- Turns an underwater camera platform from a gearmotor in a dry housing.
- Datum: the outer face of the upright that carries the housing; plus is toward the platform.
- Gearmotor shaft: 8 mm, with a 3 mm key from -43 to -29; it ends at -28. The motor's flange lies at -44.
- An angle sensor with a 15 mm bore sits from -29 to -20.
- Two ball bearings, 12 x 28 x 8, lie from -14 to +2.
- Two lip seals for a 12 mm shaft lie from +8.5 to +18.5. They are in place before the shaft is pushed through toward plus.
- The platform begins at +45. It has a 10 mm bore, 32 mm deep, crossed by an M5 screw at +62.
- Torque: 8 N m peak. At 600 m the sea pushes the shaft into the housing with 6 MPa x 113 mm² = 680 N.
- 12 a year.

The seals decide the shape. The tip must pass their lips unharmed, so it is 10 mm in diameter and a cone over 4 mm leads up to 12 mm. The cross hole's edges then never touch a lip. 316 resists the sea water outside the seals; the seats for bearings and seals are ground.

At the motor end the shaft is 15 mm, which fits the angle sensor and leaves room for an 8 mm socket, 18 mm deep with a keyway. Over the key 2.1 mm of wall remains.

The sea's 680 N goes through a circlip just beyond the bearings into their inner rings. Its groove is 0.25 mm deep, which gives about 9 mm² of shoulder and 74 MPa.

The weakest place in torsion is the 5 mm cross hole in the 10 mm tip: 8 N m gives about 70 MPa there, before stress concentration. The cross screw sees 8 / 0.010 = 800 N at each side.

CAD program (build123d, mm):

```python
"""Tilt shaft. Its tip, with the cross thread, is thinner than the seals' lips, and a cone leads them up."""

import math
from build123d import *

EDGE = 0.5  # broken edges and lead-ins
BEARING_FIT = 0.01  # by which a ground m5 seat is over its bearing's bore
PLATE = 20
UPRIGHT_X = 132
RADIAL_TURNS = (45, 135, 225, 315)
SHAFT_D = 12
ROTOR_SEAT = 15
BEARING_W = 8
SHAFT_CLIP = 11.5
SHAFT_CLIP_W = 1.1
HEAD_T = 14
HEAD_SPIGOT = 30
TILT_BEARING_Z = -14
KEY_W, KEY_L, KEY_TOP, SOCKET_L = 3, 14, 5.4, 18  # DIN 6885 key on the gearmotor's shaft
GEAR_SHAFT = 8
SHAFT_TIP = 10
SHAFT_LEAD = 4
PLATFORM_W = 194
SHAFT_IN = 30
CROSS_SCREW_X = 80
Z = Vector(0, 0, 1)
HANGING = (Align.CENTER, Align.CENTER, Align.MAX)


class Chamfer(float):
    """Marks a corner's size as a chamfer, not a radius."""


BREAK, LEAD = Chamfer(EDGE), Chamfer(1)


def outline(corners, plane=Plane.XY):
    """A polygon; a corner's third number is its radius or chamfer."""
    if sum(a[0] * b[1] - a[1] * b[0] for a, b in zip(corners, [*corners[1:], corners[0]])) < 0:
        corners = corners[::-1]
    with BuildSketch(plane) as sketch:
        Polygon(*[c[:2] for c in corners], align=None)
        for x, y, size in (c for c in corners if len(c) > 2):
            corner = sketch.vertices().sort_by_distance((x, y, 0))[0]
            (chamfer if isinstance(size, Chamfer) else fillet)(corner, float(size))
    return sketch.sketch


def half_section(*corners):
    """The half section of a turned piece, from (diameter, z) corners."""
    return outline([(d / 2, *rest) for d, *rest in corners], Plane.XZ)


def groove(d, root, z, width):
    """The corners of a groove in the diameter d, from z over its signed width."""
    return (d, z), (root, z), (root, z + width), (d, z + width)


def seat(at, out=Z, along=None):
    """The place of a screw's head or of a hole's mouth; out points away from the work."""
    return Plane(origin=at, z_dir=out, x_dir=along).location


def polar(r, angle):
    return r * math.cos(math.radians(angle)), r * math.sin(math.radians(angle))


def radial(d, z, turns=RADIAL_TURNS):
    return [seat((*polar(d / 2, a), z), (*polar(1, a), 0)) for a in turns]


def drill(seats, d, depth):
    with Locations(*seats):
        Cylinder(d / 2, depth, align=HANGING, mode=Mode.SUBTRACT)


def bearing_seat(z):
    """The corners of a shaft's seat for two bearings, and of the circlip's groove beyond them."""
    clip = z + 2 * BEARING_W
    return (SHAFT_D + BEARING_FIT, z), (SHAFT_D + BEARING_FIT, clip), *groove(SHAFT_D, SHAFT_CLIP, clip, SHAFT_CLIP_W)[1:]


HEAD_END = -HEAD_T - HEAD_SPIGOT
SOCKET_Z = HEAD_END + EDGE
PLATFORM_END = UPRIGHT_X + PLATE / 2 - PLATFORM_W / 2
CROSS_SCREW_Z = UPRIGHT_X + PLATE / 2 - CROSS_SCREW_X

end = PLATFORM_END + SHAFT_IN
with BuildPart() as part:
    revolve(half_section((0, SOCKET_Z + SOCKET_L), (GEAR_SHAFT, SOCKET_Z + SOCKET_L), (GEAR_SHAFT, SOCKET_Z), (ROTOR_SEAT, SOCKET_Z, BREAK), (ROTOR_SEAT, TILT_BEARING_Z),
                         *bearing_seat(TILT_BEARING_Z), (SHAFT_D, PLATFORM_END - SHAFT_LEAD), (SHAFT_TIP, PLATFORM_END), (SHAFT_TIP, end, LEAD), (0, end)), Axis.Z)
    with Locations((0, 0, SOCKET_Z)):
        Box(KEY_TOP, KEY_W, KEY_L + 1, align=(Align.MIN, Align.CENTER, Align.MIN), mode=Mode.SUBTRACT)
    drill(radial(SHAFT_D, CROSS_SCREW_Z, [90]), 5, SHAFT_D)

result = part.part
```
